We need the underside skin of a drone's right outer wing panel, 100 a year. Measure outboard from the panel's root and aft from its leading edge there. The panel tapers straight from 273 mm chord at the root to 158 mm at 1,168 mm out, where a tip piece follows. A root fitting stands at the inner end, ribs at 130, 262, 392, 560, 750 and 950, and two stringers run 68 and 110 aft as far as 756. The spar is bonded to the root fitting, and the ribs slide on it. The aileron is 738 mm long; its hinge line goes from 424 out and 187 aft to 1,161 out and 155 aft. A servo with lugs, 30 x 50 mm, must pass through the skin at 440 out and 140 aft, into a 47 x 56 mm frame bonded inside. Air load reaches 0.95 kPa, and sun may warm the skin by 35 K.

The sheet is ABS, 1 mm thick. Outboard the ribs stand up to 200 mm apart and the stringers have ended, so the skin supports itself over larger fields there.

The panel's straight taper makes an easy forming tool: a shallow open shell with no undercut. Thermoforming needs only that one-sided tool, which suits 100 a year. The openings are routed after forming.

The aileron's cut-out starts 0.6 mm ahead of the hinge line and leaves 1.8 mm at each end, so the surface moves without rubbing.

The servo opening is 44 x 53 mm with 3 mm corners. It passes the servo and its lugs, yet leaves a 1.5 mm lap on the frame all round for glue.

Warmed by 35 K, 1.17 m of ABS grows about 3.3 mm. The skin is bonded to plastic ribs that grow with it along the chord. Along the span they slide on the spar, so the skin is free to grow outward from the root fitting.

CAD program (CadQuery, mm):

```python
"""Right wing lower skin, drawn as the left one and mirrored at the end.

The panel's root lies at x = 0, and outboard is toward -x. y runs aft, with the root's leading edge at y = 720; z is up.
"""

import math
import cadquery as cq

PANEL_SKIN = 1  # of the outer panels, whose bays are wider
RIM = 0.09  # half the bond line between two skins
SEAM = 0.3  # half the gap between sections that come apart
FOIL_EDGE = 0.3  # half the trailing edge inside the skins
WING_FOIL = dict(thick=0.14, camber=0.04)
WING_ROWS = [(0, 720, 993, 273, 0), (1168, 758, 916, 158, 0)]
AILERON_LINE = ((424, 907), (1161, 875))
HINGE_GAP = 0.6
FLAP_GAP = 1.8
SERVO_AHEAD = 54
SERVO_BAY = dict(x=17.5, y=8, long=47, wide=56, ledge=1.5)


def surface(x, t):
    """The surface inside the wing's skins: t runs from the trailing edge below (-1) round the nose to the trailing edge above (1)."""
    (x0, *root), (x1, *tip) = WING_ROWS
    lead, trail, height, rise = [a + (b - a) * (x - x0) / (x1 - x0) for a, b in zip(root, tip)]
    thick, camber = WING_FOIL["thick"], WING_FOIL["camber"]
    s = t * t
    half = 5 * thick * (0.2969 * t + math.copysign(1, t) * s * (-0.126 - 0.3516 * s + 0.2843 * s**2 - 0.1036 * s**3))  # NACA four-digit thickness
    return cq.Vector(x, lead + (trail - lead) * s, rise + height * (half + 4.88 * camber * s * (1 - s) * (1 - 0.38 * s)) + FOIL_EDGE * t * s)


def normal(u, t):
    return (surface(u + 0.01, t) - surface(u - 0.01, t)).cross(surface(u, t + 1e-4) - surface(u, t - 1e-4)).normalized()


def foil(x, t, out=0):
    """The point that lies out beyond the surface, as (y, z) in the section at x."""
    point, way = surface(x, t), normal(x, t)
    reach = out / (way.y**2 + way.z**2)
    return cq.Vector(point.y + way.y * reach, point.z + way.z * reach)


def trace(point, first, last, count=16):
    """The points of a spline along point(t), and its end tangents and parameters."""
    points = [point(first + (last - first) * k / count) for k in range(count + 1)]
    ways = [(point(t + 1e-3) - point(t - 1e-3)) * (500 * (last - first) / count) for t in (first, last)]
    return points, dict(tangents=ways, parameters=[float(k) for k in range(count + 1)], scale=False)


def section(x):
    """The lower skin's outline at x; it closes round the trailing edge."""
    def outer(t):
        return foil(x, -t, PANEL_SKIN) - cq.Vector(0, RIM * (1 - t) ** 8)

    def inner(t):
        return foil(x, -t) - cq.Vector(0, RIM * (1 - t) ** 8 + (RIM - FOIL_EDGE) * t**20)

    outer_points, outer_ends = trace(outer, 0, 1)
    inner_points, inner_ends = trace(inner, 1, 0)
    end = inner_points[0]
    return (
        cq.Workplane("YZ", origin=(x, 0, 0))
        .spline(outer_points, **outer_ends)
        .lineTo(end.x + 0.5 * PANEL_SKIN, end.y)
        .lineTo(end.x, end.y)
        .spline(inner_points, **inner_ends)
        .close()
        .val()
    )


skin = cq.Workplane(obj=cq.Solid.makeLoft([section(WING_ROWS[0][0] + SEAM), section(WING_ROWS[1][0])]))

# the chord plane, with its x along the hinge line
(x0, y0), (x1, y1) = AILERON_LINE
length = math.hypot(x1 - x0, y1 - y0)
flap = cq.Plane(origin=(x0, y0, 0), xDir=(x1 - x0, y1 - y0, 0), normal=(0, 0, 1))

flap_notch = (
    cq.Workplane(flap)
    .center(length / 2, 60 - HINGE_GAP)
    .rect(length + 2 * FLAP_GAP, 120)
    .extrude(40, both=True)
    .edges("|Z")
    .fillet(1.6)
)

servo_opening = (
    cq.Workplane(flap)
    .center(SERVO_BAY["x"], SERVO_BAY["y"] - SERVO_AHEAD)
    .rect(SERVO_BAY["long"] - 2 * SERVO_BAY["ledge"], SERVO_BAY["wide"] - 2 * SERVO_BAY["ledge"])
    .extrude(-30)
    .edges("|Z")
    .fillet(3)
)

result = skin.cut(flap_notch).cut(servo_opening).mirror("YZ")
```
